Behind a robot's forearm, a gear drives the hollow shaft that bends the wrist. The shaft runs inside a second gear that turns at its own speed. Distances go rearward from the rear face of the shaft's ball bearing, which sits in that second gear.

- Shaft: 25 mm, with a key 8 mm wide, standing 2.5 mm out of the shaft, from 9 to 25 mm and a circlip whose front face is at 29 mm.
- A 0.5 mm shim, 32 mm across, lies against the bearing's inner ring.
- The second gear's rear face is at 5 mm. Its bore is narrowed to 41 mm, and to 36.7 mm at the lugs, by a retaining ring that lies against the bearing.
- Driving pinion: module 2, 36 teeth, 20° pressure angle, from 12 to 30 mm, 105 mm off axis.
- Room: 186 mm across.
- Peak torque 51 N m, reversing, 1,700 rpm, grease.
- Teeth thinned by 0.05 mm; no flank grinding available.
- One per robot, 400 a year.

Centres of 105 mm and a 36-tooth pinion leave 69 teeth of module 2, 142 mm across the tips. They are 16 mm wide and lie within the pinion's 18 mm. The peak force on them is 51/0.069 = 740 N.

The gear must fill the 28.5 mm between circlip and shim without touching the second gear. So its front is stepped. A 44 mm hub stops 1.5 mm short of that gear's face. From there a 33 mm nose passes through the 41 mm retaining ring, with 4 mm of air, but only 1.8 mm at the ring's lugs, and meets the shim.

The keyway is broached right through. In the nose it leaves only 0.8 mm of wall at its corners, but the key ends before the nose, which carries no torque. Round the key the hub has 6.3 mm.

I hob the gear from tempered 42CrMo4, nitride it, which needs no quench and so no flank grinding, and grind the bore last.

CAD program (CadQuery, mm):

```python
"""J5 gear. z runs forward along the shaft; the brief's datum, the bearing's rear face, is at z = 187. The J4 gear is the brief's second gear."""

from math import acos, cos, degrees, pi, radians, sin, tan
import cadquery as cq

LEAD = 0.6  # lead-in chamfer
BACKLASH = 0.05  # off each tooth
WRIST_MODULE, J5_TEETH = 2, 69
J5_GEAR_X, J4_GEAR_X, GEAR_W = 158, 182, 16
J5_BEARING_X = J4_GEAR_X + 5  # in the J4 gear
BORE = 25
KEY_WIDTH, KEY_HEIGHT, KEY_DEPTH = 8, 5, 2.5  # DIN 6885, low form; depth in the shaft


def polar(r, angle):
    return r * cos(radians(angle)), r * sin(radians(angle))


def involute(module, teeth, r):
    """Half the angle of a 20 degree tooth at radius r, in degrees."""
    base = module * teeth / 2 * cos(radians(20))
    roll = acos(min(base / r, 1))
    return degrees((pi / 2 - BACKLASH / module) / teeth + tan(radians(20)) - radians(20) - tan(roll) + roll)


def tooth_gaps(module, teeth, start, end):
    """The gaps of a spur gear that has a tooth on +x."""
    pitch = module * teeth / 2
    root, tip = pitch - 1.25 * module, pitch + 1.1 * module
    foot = max(pitch * cos(radians(20)), root + 0.3 * module)
    flank = [polar(r, 180 / teeth - involute(module, teeth, r)) for r in (foot, pitch, tip)]
    corner = polar(root, 0.75 * (180 / teeth - involute(module, teeth, foot)))
    opposite = [(x, -y) for x, y in flank]
    gap = (
        cq.Workplane("XY", origin=(0, 0, start))
        .moveTo(corner[0], -corner[1])
        .lineTo(*corner)
        .lineTo(*flank[0])
        .threePointArc(flank[1], flank[2])
        .lineTo(tip + 1, 0)
        .lineTo(*opposite[2])
        .threePointArc(opposite[1], opposite[0])
        .close()
        .extrude(end - start)
        .val()
    )
    return cq.Workplane("XY").polarArray(0, 180 / teeth, 360, teeth).eachpoint(lambda loc: gap.moved(loc))


def tip_radius(module, teeth):
    return module * (teeth + 2) / 2


J5_TIP = tip_radius(WRIST_MODULE, J5_TEETH)

blank = (
    cq.Workplane("XY", origin=(0, 0, J5_GEAR_X))
    .circle(J5_TIP)
    .extrude(GEAR_W)
    .edges("%CIRCLE")
    .chamfer(LEAD)
    .faces(">Z")
    .workplane()
    .circle(22)
    .extrude(J4_GEAR_X - 1.5 - J5_GEAR_X - GEAR_W)
    .faces(">Z")
    .edges()
    .chamfer(LEAD)
    .faces(">Z")
    .workplane()
    .circle(16.5)
    .extrude(J5_BEARING_X - 0.5 - (J4_GEAR_X - 1.5))
    .faces(">Z")
    .workplane()
    .hole(BORE)
    .faces(">Z")
    .edges(cq.selectors.RadiusNthSelector(0))
    .chamfer(LEAD)
)

keyway_reach = BORE / 2 - KEY_DEPTH + KEY_HEIGHT + 0.2
keyway = cq.Workplane("XY", origin=(0, 0, J5_GEAR_X)).box(
    keyway_reach, KEY_WIDTH, J5_BEARING_X - 0.5 - J5_GEAR_X, centered=(False, True, False)
)

result = blank.cut(tooth_gaps(WRIST_MODULE, J5_TEETH, J5_GEAR_X, J5_GEAR_X + GEAR_W)).cut(keyway)
```
